- Retains the outer ring of a 30 x 62 x 23.8 mm ball bearing in an aluminium housing, in the swivel joint at a leg's end.
- Datum: the bearing's free face. The part presses on its outer ring, from about 52 to 62 mm diameter.
- The housing has an internal thread M64 x 1.5 from 2.5 to 9.2 mm beyond that face, where it ends. This part may not stand out past that end.
- A locknut of 44 mm diameter turns with the shaft, in the middle of the same space.
- Load: the leg's push, up to 8.0 kN, presses the bearing against this part.
- It is fitted from the open end only, and its thread is set with medium-strength threadlocker so that the swinging joint can't unscrew it.
- 480 needed each year.

The leg's push ends on this piece, so it is a threaded ring and not a spring clip. It is turned from C45 bar.

At 9 mm thick it stays 0.2 mm inside the housing's end. About 5.5 mm of full thread engages, and 8,030 N / (π × 64 × 5.5 / 2) gives roughly 15 MPa of shear, low enough for the aluminium thread.

The 52 mm bore leaves 4 mm all round the turning locknut and still covers the outer ring's face. Only the open end can be reached, so two holes of 3 mm, 4 mm deep and 57 mm apart, take a pin spanner. Both ends of the thread have a 1 mm chamfer to start it easily in a fine thread.

The model, in OpenSCAD:

```openscad
// Swivel ring.

$fn = 192;

FINE_PITCH = 1.5;
// threaded ring for a pin spanner
SWIVEL_THREAD = 64;
SWIVEL_RING_BORE = 52;
RING_T = 9;
RING_HOLE_D = 3;
RING_HOLE_DEPTH = 4;

RING_CHAMFER = 1;
BORE_CHAMFER = 0.3;
eps = 0.01;

// Half section of the ring, chamfered at both ends of the thread and the bore.
module ring_section(thread, bore) {
    polygon([
        [thread / 2 - RING_CHAMFER, 0],
        [thread / 2, RING_CHAMFER],
        [thread / 2, RING_T - RING_CHAMFER],
        [thread / 2 - RING_CHAMFER, RING_T],
        [bore / 2 + BORE_CHAMFER, RING_T],
        [bore / 2, RING_T - BORE_CHAMFER],
        [bore / 2, BORE_CHAMFER],
        [bore / 2 + BORE_CHAMFER, 0]
    ]);
}

// Blind hole down from z = 0.
module blind(d, depth) {
    translate([0, 0, -depth])
        cylinder(d = d, h = depth + eps);
}

module ring_holes(thread, bore) {
    for (k = [-1, 1])
        translate([k * (thread + bore - FINE_PITCH) / 4, 0, RING_T])
            blind(RING_HOLE_D, RING_HOLE_DEPTH);
}

difference() {
    rotate_extrude()
        ring_section(SWIVEL_THREAD, SWIVEL_RING_BORE);
    ring_holes(SWIVEL_THREAD, SWIVEL_RING_BORE);
}
```
